On top of a side-brush gearcase in a floor robot, a lid must carry the 45 g motor, steady the upper ends of two idler pins and keep dust out of the grease; 200,000 are needed a year. From the brush axis and the case's underside (mm), the rim lies at 17.5 and follows circles of radius 14.9 at (0, 0) and (13, ±7.5), with a cavity of radius 13.2 and 2.9 mm screws passing at (8, ±26). The 2 mm pins end at 16.8 at (13, −7.5) and 18.0 at (13, 7.5), their 24.7 mm gears top out at 11.3 and 14.8, and the motor, on the brush axis, has a 6.4 pilot, two M3 holes 17 apart and a stall reaction far below the brush's 0.2 N m.

Motor and idlers need fixed centres, so the lid is a 2 mm PA6-GF30 plate, moulded to the rim's outline with ears for the two through-screws. A lip 1.5 mm deep and 1.1 mm thick centres it in the cavity with under 0.2 mm of play.

Two 4.3 mm bosses reach down to 0.2 mm above the gears and limit their float. Their 2.05 mm blind holes steady the pins.

The motor sits on top, with its pilot in a 6.5 mm hole. Its screws go in from below, so their 2.4 mm heads come down to within 0.3 mm of the upper gear's level. I put their line at 120°, square to the direction of that gear's axis. Both screws are then 17.2 mm from the axis, and a 5.6 mm head clears the teeth by about 2 mm.

CAD program (CadQuery, mm):

```python
"""Side cover."""

from math import cos, radians, sin
import cadquery as cq

WALL = 2
DRAFT = 1
PLAY = 0.2  # running clearance of mouldings
CLEAR = 3.2
GEAR_PIN_D = 2
GEAR_PIN_L = 16
MOTOR_HOLES, MOTOR_BOSS_D = 17, 6.4  # face of a 370 or 500 motor: two M3 holes
SIDE_STAGES = ((0.5, 12, 48),) * 3  # 64 to 1
SIDE_R = 14.7
SIDE_RIM = 17.5
SIDE_EARS = ((8, 26), (8, -26))
SIDE_LEVELS, SIDE_PIN_Z = (4.3, 7.8), (0.8, 2)


def polar(r, angle):
    return (r * cos(radians(angle)), r * sin(radians(angle)))


def centres(stage):
    return stage[0] * (stage[1] + stage[2]) / 2


ORIGIN = (0, 0)
SIDE_AXLES = [ORIGIN, polar(centres(SIDE_STAGES[0]), 30), polar(centres(SIDE_STAGES[2]), -30), ORIGIN]
SIDE_MOTOR_TURN = 120
SIDE_MOTOR_SCREWS = [polar(k * MOTOR_HOLES / 2, SIDE_MOTOR_TURN) for k in (1, -1)]


def side_outline(more):
    """The outline of a band round the three axles, at the level of the rim."""
    return (
        cq.Workplane("XY", origin=(0, 0, SIDE_RIM))
        .polyline([ORIGIN, SIDE_AXLES[2], SIDE_AXLES[1]])
        .close()
        .offset2D(SIDE_R + more, "arc")
    )


def make_side_cover():
    ears = (
        cq.Workplane("XY", origin=(0, 0, SIDE_RIM))
        .center(SIDE_EARS[0][0], 0)
        .slot2D(SIDE_EARS[0][1] - SIDE_EARS[1][1] + 2 * 3.8, 2 * 3.8, 90)
        .extrude(WALL)
    )
    lip = side_outline(-1.7).extrude(-1.5).cut(side_outline(-2.8).extrude(-1.5))
    cover = side_outline(0.2).extrude(WALL).union(ears).union(lip)

    for at, z, pin_z in zip(SIDE_AXLES[2:0:-1], SIDE_LEVELS, SIDE_PIN_Z):
        end = z + 7 + PLAY
        boss = (
            cq.Workplane("XY", origin=(*at, end))
            .circle(4.3 / 2)
            .extrude(SIDE_RIM - end, taper=-DRAFT)
        )
        pin_d = GEAR_PIN_D + 0.05
        cover = (
            cover.union(boss)
            .copyWorkplane(cq.Workplane("YX", origin=(*at, end)))
            .cskHole(pin_d, pin_d + 2 * 0.3, 90, depth=pin_z + GEAR_PIN_L + PLAY - end)
        )

    motor_d = MOTOR_BOSS_D + 0.1
    top = cq.Workplane("XY", origin=(0, 0, SIDE_RIM + WALL))
    return (
        cover.copyWorkplane(top)
        .cskHole(motor_d, motor_d + 2 * 0.3, 90)
        .copyWorkplane(top)
        .pushPoints([*SIDE_EARS, *SIDE_MOTOR_SCREWS])
        .hole(CLEAR)
    )


result = make_side_cover()
```
